This bolt keeps a distribution board's door shut and must let it be pushed closed without touching the button. Measured along x from the latch's middle, the frame's catching edge is at -22, and the bolt should reach 1.8 past it. It slides in a plastic tunnel 15.3 wide and 4.7 high.

Two button fingers, 2.4 thick and 2.2 wide, stand 4.8 either side of the centreline with their right faces at -11.3; they pull it 3.9 to the right. A spring of 0.4 wire, 4 mm in diameter and 11 long, seats at -7.2 and pushes left with 1.7 N, rising to 4.3 N. Its seat is a post 4 wide and as high as the tunnel, which the bolt must pass on both sides when it is drawn. The piece is used dry, indoors, for years without care. One per board makes 60,000 a year.

Acetal slides on other plastics without grease, and the shape moulds easily. The body is 15 wide and 4.4 thick, which leaves 0.3 in the tunnel each way.

The tip is 8 wide. Its front is square to hold the door; its back is a ramp 2.7 long, more than the 1.8 bite, so the frame's edge can push it in as the door closes.

Each finger works in a slot 6.5 long. The finger bears on the slot's right end to draw the bolt, and about 4.1 of free length on its other side lets the bolt retreat while the button stays still.

The spring lies in an open channel between the slots, so it adds nothing to the thickness. A tapered peg of about 3 mm fits inside its coils and carries it into the tunnel during assembly.

The part in CadQuery (millimetres):

```python
"""Latch bolt."""

import cadquery as cq
from math import radians, tan

WALL = 2
DRAFT = 1
RIB_DRAFT = 0.5
PLAY = 0.15
MODULE = 18
ARM = 1.5
FULL_WINDOW = 14 * MODULE + 1
OPENING = (286, 257)
OPEN_X = OPENING[0] / 2
LATCH_X = -121
GUIDE_X = (-18.5, -FULL_WINDOW / 2 - LATCH_X - 0.2)
FINGER_X = -11.3
FINGER_Z = 4.8
FINGER_W = 2.4
BOLT_W, BOLT_T, BOLT_BITE, BOLT_RAMP, BOLT_BODY, BOLT_SLOT = 8, 4.4, 1.8, 2.7, 15, 6.5
BOLT_TIP, BOLT_Y = -OPEN_X - BOLT_BITE - LATCH_X, PLAY + BOLT_T / 2
SPRING_D = 4
SPRING_WIRE = 0.4
SPRING_FITTED = 11
SPRING_SEAT = GUIDE_X[1] - ARM
SPRING_X = SPRING_SEAT - SPRING_FITTED


def about(middle, size):
    return middle - size / 2, middle + size / 2


def both(half):
    return -half, half


def block(x, y, z, draft=DRAFT):
    """Drafted block: it spans x and z at depth y[0] and narrows toward y[1]."""
    w, length, h = (abs(b - a) for a, b in (x, y, z))
    inset = length * tan(radians(draft))
    wedge = cq.Workplane("XY").wedge(w, length, h, inset, inset, w - inset, h - inset)
    if y[1] < y[0]:
        wedge = wedge.rotate((0, 0, 0), (0, 0, 1), 180)
    return wedge.translate((sum(x) / 2, sum(y) / 2, sum(z) / 2))


front, back = about(BOLT_Y, BOLT_T)
bolt = (
    cq.Workplane("XY")
    .workplane(offset=-BOLT_W / 2)
    .polyline([(BOLT_TIP, front), (SPRING_X, front), (SPRING_X, back), (BOLT_TIP + BOLT_RAMP, back), (BOLT_TIP, front + 0.5)])
    .close()
    .extrude(BOLT_W)
    .union(block((SPRING_X - ARM, FINGER_X + ARM), (front, back), about(0, BOLT_BODY), RIB_DRAFT))
    .cut(block((SPRING_X, 0), (front, back), about(0, SPRING_D + 2 * PLAY), -RIB_DRAFT))
)
for z in both(FINGER_Z):  # long enough to let the door be pushed shut
    bolt = bolt.cut(block((FINGER_X - BOLT_SLOT, FINGER_X + 0.05), (front, back), about(z, FINGER_W + 0.3), 0))
bolt = bolt.cut(block((BOLT_TIP + BOLT_RAMP + 0.5, SPRING_X - 1.2), (back, front + WALL), about(0, BOLT_W - 2 * WALL)))

# carries the spring into the guide
peg_r, peg_length = SPRING_D / 2 - SPRING_WIRE, 4
peg = cq.Solid.makeCone(
    peg_r,
    peg_r - peg_length * tan(radians(2)),
    peg_length,
    pnt=cq.Vector(SPRING_X - 1, BOLT_Y, 0),
    dir=cq.Vector(1, 0, 0),
)
bolt = bolt.union(cq.Workplane(obj=peg))

result = bolt
```
